- Sits at a robot arm's elbow, one on each side, and passes the level of the rear linkage on to the front one, so that an open cup stays upright.
- Three pivots: elbow (0, 0); front link (16.4, 30.9); rear link (-28.0, 21.1). The last two are each 35 mm from the elbow.
- Each turns on a flanged bearing, 5 x 10 x 4 mm, with a flange 11.6 mm across and 0.8 mm thick on the outside. The bearing's inner ring sits at a shoulder on the pin, or at the elbow against a bush round the pin: clamped there on the right side and at the left elbow pivot, floating 0.3 mm each way at the left side's other two.
- The links' plates run 0.5 mm inside it.
- Load: a cup's tipping moment of 0.54 N m, shared by the pair; up to 33 N in the front link.
- An error of 0.1 mm in a pivot distance tilts the cup by up to 0.31°, the most when the forearm hangs straight down.
- Splashed with sweet tea. 1,200 a year.

Accuracy matters here more than strength, since any error in the two 35 mm distances shows as a tilted cup. The outline is laser-cut from 6061-T6, but the three bearing seats are reamed in one jig, to 9.99 mm for a light press.

Thickness follows from the bearing. Behind its flange it is 3.2 mm long, so a 3 mm plate leaves the inner end 0.2 mm proud. The pin's shoulder, or the elbow's bush, then meets the inner ring and never rubs on the plate.

Each seat has a 7.5 mm radius round it, which leaves 2.5 mm of wall and covers the flange. Straight tangents join the three. I leave the middle solid: a window would save a few grams and add edges that collect syrup.

The plate is symmetrical through its thickness, with a 0.3 mm lead-in on both faces of every seat, so the same piece serves left and right.

CAD program (FreeCAD, mm):

```python
"""Triangle."""

import math
import FreeCAD as App
import Part
from FreeCAD import Vector


def polar(radius, angle, about=(0, 0)):
    return about[0] + radius * math.cos(math.radians(angle)), about[1] + radius * math.sin(math.radians(angle))


PLATE = 3
LEAD_IN = 0.3
LEVER = 35
REAR_ANGLE = 143
FRONT_ANGLE = 62
REAR_PIVOT, FRONT_PIVOT = polar(LEVER, REAR_ANGLE), polar(LEVER, FRONT_ANGLE)
SEAT = 9.99
BOSS = 7.5


def rim(circles):
    """The outline that runs anticlockwise round circles (x, y, radius) on their tangents; a negative radius is a hollow."""
    ways = []
    for (x0, y0, r0), (x1, y1, r1) in zip(circles, circles[1:] + circles[:1]):
        ways.append(math.degrees(math.atan2(y1 - y0, x1 - x0) + math.asin((r0 - r1) / math.hypot(x1 - x0, y1 - y0))))
    edges = []
    for k, (x, y, r) in enumerate(circles):
        come, go, ahead = ways[k - 1], ways[k], circles[(k + 1) % len(circles)]
        sweep = (go - come) % 360 if r > 0 else -((come - go) % 360)
        if r:
            edges.append(Part.Arc(*(Vector(*polar(r, come + sweep * f - 90, (x, y)), 0) for f in (0, 0.5, 1))).toShape())
        start, end = polar(r, go - 90, (x, y)), polar(ahead[2], go - 90, ahead)
        edges.append(Part.LineSegment(Vector(*start, 0), Vector(*end, 0)).toShape())
    return Part.Face(Part.Wire(edges))


ORIGIN = (0, 0)
TRIANGLE_FITS = [(at, SEAT) for at in (ORIGIN, FRONT_PIVOT, REAR_PIVOT)]
circles = [(*at, BOSS) for at, _ in TRIANGLE_FITS]

outline = rim(circles)
plate = outline.extrude(Vector(0, 0, PLATE))
for at, d in TRIANGLE_FITS:
    plate = plate.cut(Part.makeCylinder(d / 2, PLATE + 2, Vector(*at, -1)))

# Only the mouths of the holes are closed edges with a single vertex
mouths = [e for e in plate.Edges if isinstance(e.Curve, Part.Circle) and len(e.Vertexes) == 1]
result = plate.makeChamfer(LEAD_IN, mouths)
Part.show(result)
```
